- Screw-on nose of a pipette controller. It carries the rubber pipette holder and clamps a disc filter. Gloved fingers tighten it with about 250 N mm and take it off again. 10,000 a year.
- Heights run from the tip, z = 0.
- Holder: 13.2 mm outside, 32 long, front end at z = 1.5. Its five ribs grow from 13.9 to 14.7 mm and want 0.1 mm of squeeze a side.
- Filter: 25 mm over its case, underside at z = 33, pressed up against the mount at z = 37.5.
- Mount: male thread 27 x 1.5 mm, from z = 37.5 to 43.1.
- Pipettes up to 8.0 mm enter at the tip.
- No wider than the 31 mm housing above it.
- Steam at 121 °C for 20 minutes, again and again.

Steam at 121 °C decides the material: polypropylene, injection moulded, with a core that unscrews from the thread.

The inside is a row of seats. A lip at the tip stops the holder and leaves a 10 mm opening, 1 mm clear all round the thickest pipette. The bore widens from 13.6 to 14.6 mm, which gives the holder's ribs their 0.1 mm. A step at z = 33 lifts the filter's rim against the mount. The holder's end would reach 33.5, so it is squeezed 0.5 mm against the filter first.

Outside, a slim tube with a 1.5 mm wall grows into a 30 mm collar. At its 15 mm radius, 250 N mm takes about 17 N from the fingers, so I cut 30 flutes for wet gloves. They leave about 0.9 mm of wall outside the thread, and they are open toward the tip so that the cavity draws off.

CAD program (OpenSCAD, mm):

```openscad
// Nose cone.

$fn = 96;

TIP_D = 16.6;
TUBE_D = 17.6;
TUBE_L = 31.5;
COLLAR_D = 30;
CONE_L = 42.5;
CONE_WALL = 1.5;
FLUTES = 30;
THREAD_D = 27;
MOUNT_Z = 37.5;
FILTER_D = 25;
FILLET_R = 0.8;

tip = TIP_D / 2;
tube = TUBE_D / 2;
collar = COLLAR_D / 2;

function unit(v) = v / norm(v);

// Points of an arc of radius r that rounds corner b between its neighbours a and c.
function rounded(a, b, c, r, steps = 8) =
    let (
        u = unit(a - b),
        v = unit(c - b),
        half = acos(u * v) / 2,
        centre = b + unit(u + v) * r / sin(half),
        from = b + u * r / tan(half) - centre,
        to = b + v * r / tan(half) - centre,
        start = atan2(from[1], from[0]),
        sweep = atan2(from[0] * to[1] - from[1] * to[0], from * to)
    )
    [for (i = [0 : steps])
        let (angle = start + sweep * i / steps)
        centre + r * [cos(angle), sin(angle)]];

// A body of revolution about z through (radius, z) corners.
module turned(profile) {
    rotate_extrude()
        polygon(profile);
}

module cone() {
    bore = [5.6, 0];
    tip_corner = [tip, 0];
    tube_corner = [tube, TUBE_L];
    collar_corner = [collar - 0.15, TUBE_L];
    rim = [collar, CONE_L];

    turned(concat(
        [bore],
        rounded(bore, tip_corner, tube_corner, FILLET_R),
        rounded(tip_corner, tube_corner, collar_corner, FILLET_R),
        rounded(tube_corner, collar_corner, rim, FILLET_R),
        [
            rim,
            [THREAD_D / 2, CONE_L],
            [THREAD_D / 2, MOUNT_Z - 1],
            [FILTER_D / 2 + 0.3, MOUNT_Z - 1.5],
            [FILTER_D / 2 + 0.2, TUBE_L + CONE_WALL],
            [tube - CONE_WALL, TUBE_L + CONE_WALL],
            [tip - CONE_WALL, CONE_WALL],
            [5, CONE_WALL],
            [5, 0.6]
        ]
    ));
}

module flute() {
    turned([[0, TUBE_L - 1], [1.45, TUBE_L - 1], [1.2, CONE_L - 2.5], [0, CONE_L - 1.3]], $fn = 48);
}

difference() {
    cone();
    for (i = [0 : FLUTES - 1])
        rotate([0, 0, 6 + i * 360 / FLUTES])
            translate([collar + 0.7, 0, 0])
                flute();
}
```
